This part locks a model tank's upper hull to its chassis. It lies against the underside of a cross brace and slides along y. Datum: the brace's centre, x across the brace; mm.

Two hooks of the upper hull come down through openings in the brace at y ±48, each 10 (x) by 7 (y). At rest the part must reach 2.5 over each hook's nose; moved 3 toward −y, it must let both go. The hooks share about 30 N when the tank is lifted.

It is guided by two necks of 3.5 diameter and 2 length at y ±30, with 6 mm heads below. A push rod hangs from its centre on an M2 screw. A tension spring, 3.6 across, lies against the brace too. It is fixed at x 7.6, y 23, and its other end is 30 away at rest. The hull's walls stand at y ±64. 3,000 a year, dry and dusty.

All the work happens in one plane, so a flat sheet is enough: 1.5 mm steel DC01, laser cut and galvanised. The necks are 2 mm long, which leaves it free to slide. The hooks pull it up against the brace, so it hardly bends.

The body is 13.5 x 114 mm and still clears the wall by 4 mm when pushed. Its two windows match the brace's openings but sit 2.5 mm toward +y, and that offset is the catch. The guide slots are 6.5 mm long: a 3.5 mm neck plus 3 mm of travel, so the necks are also the end stops.

The spring shares the slider's level, so it has to lie beside it. A tab reaches out to x 15, y −6 for the moving end. At the fixed end the coil would overlap the slider's edge by about 1 mm, and a notch 1.5 mm deep and 12 mm long clears it over the whole travel.

The model, in CadQuery:

```python
"""Catch slider. Its windows' edges catch the upper hull's two hooks under the brace."""

import cadquery as cq

window_y, window_size, guide_y = 48, (10, 7), 30
slider_t = 1.5
slider_size = (13.5, 114)
catch_travel = 3
guide_d = 3.5
slider_eye = (15, -6)
brace_eye = (7.6, 23)
eye_reach = 2.6
spring_relief = (1.5, 12)  # depth and length of the notch in which the slider passes the spring's fixed end

eye_width = 2 * eye_reach - 0.8
eye_arm = (
    cq.Workplane("XY")
    .pushPoints([(slider_eye[0] - 5, slider_eye[1])])
    .slot2D(10 + eye_width, eye_width)
    .extrude(slider_t)
)
spring_notch = (
    cq.Workplane("XY")
    .pushPoints([(slider_size[0] / 2, brace_eye[1])])
    .rect(2 * spring_relief[0], spring_relief[1])
    .extrude(slider_t)
    .edges("|Z")
    .fillet(1)
)
windows = (
    cq.Workplane("XY")
    .pushPoints([(0, catch_travel - 0.5 + y) for y in (-window_y, window_y)])
    .rect(*window_size)
    .extrude(slider_t)
    .edges("|Z")
    .fillet(0.5)
)

slider = (
    cq.Workplane("XY")
    .rect(*slider_size)
    .extrude(slider_t)
    .edges("|Z")
    .fillet(2)
    .union(eye_arm)
    .cut(spring_notch)
    .cut(windows)
)
slider = (
    cq.Workplane("XY")
    .add(slider)
    .pushPoints([slider_eye])
    .circle(0.8)
    .cutBlind(slider_t)
    .pushPoints([(0, catch_travel / 2 + y) for y in (-guide_y, guide_y)])
    .slot2D(guide_d + catch_travel, guide_d + 0.3, 90)
    .cutBlind(slider_t)
    .pushPoints([(0, 0)])
    .circle(1.1)
    .cutBlind(slider_t)
)

result = slider
```
